A walking toy of 133 g needs a handle on its deck so that a child can lift it while it runs.

Datum: top face of the deck, midway between two holes.

1. The deck is 1.8 mm thick. Its holes are 3.2 mm wide and 4.0 mm deep front to back, with centres 11.2 mm either side of the datum. The space below them is free for 5 mm.
2. Between the holes stands a battery tray, 18.2 mm wide and 9.7 mm high. The cell in it reaches 15.5 mm above the deck.
3. Leave at least 14 mm free above the cell, for a finger and for tilting the cell in and out.
4. Nothing higher than 38 mm above the deck.
5. Lifting with a jerk: 6.5 N upward.
6. A child of 8 fits it once, by hand, without tools or glue.
7. 100,000 a year.

The handle has to clear a cell and go on with a push, so it is a flat arch whose feet snap into the deck. It is moulded in ABS and parted on its middle plane, which puts the barbs in the mould's outline and needs no side action.

The bar is 2.6 × 2.4 mm and its top stands 33.5 mm above the deck, leaving about 15 mm over the cell. The feet flare to 3.8 × 5 mm, so the arch stands on the deck. The barbs sit 0.2 mm below the deck's underside, and a foot's edge is 4.4 mm from the far end of its barbs, so the top can still rock 0.2 × 33.5 / 4.4 = 1.5 mm to front and rear. The feet clear the tray by 0.2 mm.

Each foot ends in a tang split by a 1 mm slot. Its two barbs each catch 0.35 mm under the deck, one on either side, so squeezing the arch can't free both. The slot runs 6 mm up into the foot to lengthen the prongs. For an even prong 1.0 mm thick, the bending strain on entry would be 1.5 × 1.0 × 0.35 / 8² = 0.8 %. But the flare thickens the prong to 1.4 mm at the deck and leaves 0.9 mm at the slot's end, so it bends mostly there, where the strain is about 1.3 %. ABS is usually allowed about 2 % for a single fitting. A slot only 3.2 mm up would bring about 3 %, and the prongs might whiten or crack.

The flare is drawn 12 mm high, and its last 1.5 mm lie inside the bar. If it were drawn only 7 mm high, the prongs would be 0.8 mm thick at the slot's end, with rounded edges, and less than half as strong when the arch is squeezed.

CAD program (build123d, mm):

```python
"""Hoop. Flat in XY; each foot ends in a split tang whose two barbs catch under the deck, however the hoop is gripped.

X runs from hole to hole and Y up. The deck's top face is at Y = 14.8, so the brief's datum is at (0, 14.8, 0).
"""

from build123d import *

PLAY = 0.2  # of a tang across its hole, and of the barbs below the deck
LEAD = 0.3  # height of a barb's upright flank
EDGE_R = 0.4
SOCKET_AT = (7, 13.9)
DECK_T = 1.8
DECK_Z = SOCKET_AT[1] - DECK_T / 2
DECK_TOP = DECK_Z + DECK_T
HOOP_PATH = [(11.2, DECK_TOP), (11.2, 30), (9.5, 37.5), (9.5, 47)]
HOOP_W, HOOP_T, HOOP_R = 2.6, 2.4, 4.5
HOOP_FOOT, HOOP_FOOT_H = (3.8, 5), 12  # the flare runs well past the slot's end, where the prongs bend most
HOOP_TANG, HOOP_BARB = (3, 3.8), 0.35
HOOP_SPLIT, HOOP_SPLIT_H = 1, 6  # width of the slot, and its height above the deck: the prongs are strained 1.3 %


def both_ends(x, y):
    return [(x, y), (-x, y)]


neck, catch, tip = HOOP_TANG[0] / 2, DECK_Z - PLAY, DECK_Z - PLAY - DECK_T
barb, feet = neck + PLAY / 2 + HOOP_BARB, [x for x, _ in both_ends(*HOOP_PATH[0])]
edge = [(neck, DECK_TOP), (neck, catch), (barb, catch), (barb, catch - LEAD), (neck - PLAY / 2, tip)]
with BuildPart() as hoop:
    with BuildLine() as path:
        Polyline(*HOOP_PATH, *[(-x, y) for x, y in HOOP_PATH[::-1]])
        fillet(path.vertices().sort_by(Axis.Y)[2:], HOOP_R)
    with BuildSketch(Plane(HOOP_PATH[0], x_dir=(1, 0, 0), z_dir=(0, 1, 0))):
        RectangleRounded(HOOP_W, HOOP_T, 2 * EDGE_R)
    sweep(path=path.wire())
    for x in feet:  # flared feet, which stand on the deck
        for height, size in ((0, HOOP_FOOT), (HOOP_FOOT_H, (HOOP_W - 2 * EDGE_R, HOOP_T - 2 * EDGE_R))):
            with BuildSketch(Plane((x, DECK_TOP + height), x_dir=(1, 0, 0), z_dir=(0, 1, 0))):
                Rectangle(*size)
        loft()
    with BuildSketch():
        with Locations(*[(x, 0) for x in feet]):
            Polygon(*edge[::-1], *[(-x, y) for x, y in edge], align=None)
    extrude(amount=HOOP_TANG[1] / 2, both=True)
    with BuildSketch():
        with Locations(*[(x, tip) for x in feet]):
            SlotOverall(2 * (DECK_TOP + HOOP_SPLIT_H - tip), HOOP_SPLIT, rotation=90)
    extrude(amount=HOOP_FOOT[1], both=True, mode=Mode.SUBTRACT)

result = hoop.part
```
